At the foot of a rover's steering column, an arm holds the inner ends of two tie rods, so that one front wheel steers the other. Quantity: one a year.

All positions are from the centre of the column's lower end face:
- The column is 30 mm thick and leans back 18° toward the top. Its end has two M6 threads, 7.5 mm each side of the centre.
- The tie rods end in M8 ball joints, 63 mm ahead, 21.5 mm below and 14 mm each side. Their upper seats are level, 11 mm above the ball centres.
- During assembly the 6 mm leg of a U-bolt must drop straight past, 74.5 mm ahead and 1.5 mm to the left.

At full lock, with a wheel jammed, a rod can push with 1,700 N. The push passes on to the other rod. The arm swings 28° each way, in dust and splashes.

One end of the arm must lie square to a raked column and the other level on the ball joints. A cranked plate does both: 5 mm S355, laser-cut and bent twice, with no weld, then zinc-plated against the splashes.

Force passes almost straight from one rod to the other, so it hardly twists the column. It does act 13.5 mm below the middle of the plate: 1,700 N × 13.5 mm = 23 N m of bending between the holes. Counting only the 25 mm of level plate left behind the notch in the front edge, stress is about 220 MPa, plus 14 for the thrust. S235 would be at yield; S355 keeps a margin.

The arm is 48 mm wide, which leaves 10 mm from each ball joint's hole centre to the side. That notch, 3 mm deep with a 7 mm radius, lets the U-bolt's leg drop past. Two 6.6 mm holes take the column's screws.

The part in build123d (millimetres):

```python
"""Pitman arm. x points to the rover's left, y to its rear, z up; the origin is on the ground under the front axle, and the centre of the column's lower end face lies at (0, 16.1, 214.5)."""

from math import cos, radians, sin
from build123d import *

X, Y, Z = Vector(1, 0, 0), Vector(0, 1, 0), Vector(0, 0, 1)
SIDES = (1, -1)  # left, right
ON_FLOOR = (Align.CENTER, Align.CENTER, Align.MIN)
CLEAR = {2.5: 2.9, 3: 3.4, 4: 4.5, 5: 5.5, 6: 6.6, 8: 9, 10: 11}  # clearance holes
PLATE = 5
TYRE_R = 165
AXLE_Z = TYRE_R
RAKE = 18
RAKED = Pos(0, 0, AXLE_Z) * Rot(-RAKE, 0, 0)
UP_RAKE, AHEAD = Vector(0, sin(radians(RAKE)), cos(radians(RAKE))), Vector(0, -cos(radians(RAKE)), sin(radians(RAKE)))
COLUMN_D = 30
COLUMN_FROM = 52
COLUMN_SCREW_X = 7.5
CLEVIS_R = 7.5
ARM_REACH = 47
ARM_PLATE = 8
PITMAN_SPREAD = 14
BALL_W = 12
BALL_HOLE = 8.1
BALL_SPACER = (11, BALL_HOLE, 5)
ACTUATOR_Z = 168
STEERING_ARM_Z = ACTUATOR_Z + (BALL_W + ARM_PLATE) / 2
TIE_Z = STEERING_ARM_Z + ARM_PLATE / 2 + BALL_SPACER[2] + BALL_W / 2
PITMAN_Z = TIE_Z + BALL_W / 2 + BALL_SPACER[2] + PLATE / 2


def contour(points, plane=Plane.XY):
    """A face through (u, v) corners; a third number rounds that corner."""
    area = sum(a[0] * b[1] - b[0] * a[1] for a, b in zip(points, points[1:] + points[:1]))
    with BuildSketch(plane) as sketch:
        Polygon(*[p[:2] for p in (points if area > 0 else points[::-1])], align=None)
        for u, v, *radius in points:
            if radius and radius[0]:
                fillet(sketch.vertices().sort_by_distance((u, v, 0))[0], radius[0])
    return sketch.sketch


def beside(line, offset):
    """The open line moved to its left by offset, with concentric corners."""
    normals = [Vector(a[1] - b[1], b[0] - a[0]).normalized() for a, b in zip(line, line[1:])]
    moved = []
    for point, before, after in zip(line, normals[:1] + normals, normals + normals[-1:]):
        shift = (before + after) * (offset / (1 + before.dot(after)))
        radius = [r - offset if before.cross(after).Z > 0 else r + offset for r in point[2:]]
        moved.append((point[0] + shift.X, point[1] + shift.Y, *radius))
    return moved


def strip(middle, thickness, radius, plane):
    """The edge view of a bent sheet, from the corners of its middle line."""
    line = [middle[0], *[(*p, radius + thickness / 2) for p in middle[1:-1]], middle[-1]]
    return contour(beside(line, thickness / 2) + beside(line, -thickness / 2)[::-1], plane)


def axis_at(point, way, across=None):
    """A place whose z runs along way."""
    way = Vector(way)
    return Plane(Vector(point), x_dir=across or (Y if abs(way.X) > 0.9 else X), z_dir=way).location


def bore(point, way, d, depth):
    """Cuts a flat-ended hole from point along way in the piece being built."""
    with Locations(axis_at(point, way)):
        Cylinder(d / 2, depth, align=ON_FLOOR, mode=Mode.SUBTRACT)


def raked(x, y, z):
    return (RAKED * Pos(x, y, z)).position


seat = raked(0, 0, COLUMN_FROM - PLATE / 2)
crest, tail = seat + AHEAD * 22, seat - AHEAD * (COLUMN_D / 2)
with BuildPart() as part:
    extrude(strip([(tail.Y, tail.Z), (crest.Y, crest.Z), (-26, PITMAN_Z), (-ARM_REACH - 10, PITMAN_Z)], PLATE, CLEVIS_R, Plane.YZ), PITMAN_SPREAD + 10, both=True)
    fillet(part.edges().filter_by(Axis.Z).group_by(Axis.Y)[0], 8)
    fillet(part.edges().filter_by(Axis((0, 0, 0), UP_RAKE)).group_by(Axis.Y)[-1], 12)
    bore((0, -ARM_REACH - 14, PITMAN_Z - PLATE), Z, 14, 2 * PLATE)  # lets the first U-bolt pass
    for s in SIDES:
        bore(seat + X * s * COLUMN_SCREW_X - UP_RAKE * PLATE, UP_RAKE, CLEAR[6], 2 * PLATE)
        bore((s * PITMAN_SPREAD, -ARM_REACH, PITMAN_Z - PLATE), Z, BALL_HOLE, 2 * PLATE)

result = part.part
```
